The front of a cleaning robot rests on a small wheel that must follow every turn, and this part holds the wheel and swivels with it. From the swivel axis at floor level, the chassis offers a round well 37 mm across with its roof at z 25. A 4 mm steel stem hangs in the roof by its head, is free to turn, and ends at z 21. It is to be pressed into this part. The wheel is 20 mm across and 12 wide. It is tight on the middle of a pin 3 mm thick and 18 long, whose ends turn here, 6 mm behind the swivel axis and 10 mm up. The load is about 10 N when the robot brakes with its mop down. Hair and grit get everywhere, and no one will oil it. 100,000 a year.

Roof and pin rub on the fork dry, so it is moulded in PA6, which slides on steel and on the chassis without oil.

- **Disc:** 34 mm across, which leaves 1.5 mm to the well's wall all round. Its underside is at z 21.5, 1.5 over the wheel.
- **Thrust face:** only a raised middle, about 9 mm across and 0.1 mm under the roof, takes the load. Its small radius keeps the friction torque low, so 6 mm of trail can turn the fork.
- **Stem bore:** 3.95 mm for the 4 mm stem, a press fit.
- **Cheeks:** nearly 3 mm thick, 0.25 mm clear of the wheel on each side. Their 3.15 mm holes let the pin turn.

The mould opens along the swivel axis, and two slides form the pin holes. The gate sits at the disc's rim, so that no stub stands on the thrust face.

CAD program (FreeCAD, mm):

```python
"""Caster fork."""

import math
import FreeCAD as App
import Part
from FreeCAD import Vector

DRAFT = 0.6
CASTER_D = 20
CASTER_W = 12
TRAIL = 6
CASTER_ROOF = 25
GUIDE_D = 4


def oblong(x0, x1, y0, y1, z, grow=0):
    x0, x1, y0, y1 = x0 - grow, x1 + grow, y0 - grow, y1 + grow
    return Part.makePolygon([Vector(x0, y0, z), Vector(x1, y0, z), Vector(x1, y1, z), Vector(x0, y1, z), Vector(x0, y0, z)])


def outline(*corners):
    """A polygon through the corners."""
    return Part.Face(Part.makePolygon([Vector(*c) for c in corners + corners[:1]]))


def prism(x0, x1, y0, y1, start, end, draft=DRAFT):
    """An oblong extruded down from one level to another, narrowing by the draft as it goes."""
    narrowing = (start - end) * math.tan(math.radians(draft))
    return Part.makeLoft([oblong(x0, x1, y0, y1, end, -narrowing), oblong(x0, x1, y0, y1, start)], True, True)


CASTER_AXLE = (TRAIL, CASTER_D / 2)

under, top = CASTER_D + 1.5, CASTER_ROOF - 0.1

profile = outline((0, 0, under), (17, 0, under), (16.8, 0, top - 1), (5, 0, top - 1), (4.6, 0, top), (0, 0, top))
fork = profile.revolve(Vector(0, 0, 0), Vector(0, 0, 1), 360)

leg = prism(CASTER_W / 2 + 0.25, CASTER_W / 2 + 3.2, -6, TRAIL + 5, under, CASTER_D / 2 - 4)
fork = fork.multiFuse([leg, leg.mirror(Vector(0, 0, 0), Vector(1, 0, 0))]).removeSplitter()

fork = fork.cut(outline((-12, -7, under), (-12, -7, 0), (-12, TRAIL, 0)).extrude(Vector(24, 0, 0)))
fork = fork.cut(Part.makeCylinder((GUIDE_D - 0.05) / 2, top - under, Vector(0, 0, under)))

# What the mould's slides take out
fork = fork.cut(Part.makeCylinder(3.15 / 2, 160, Vector(-80, *CASTER_AXLE), Vector(1, 0, 0)))

result = fork.removeSplitter()
Part.show(result)
```
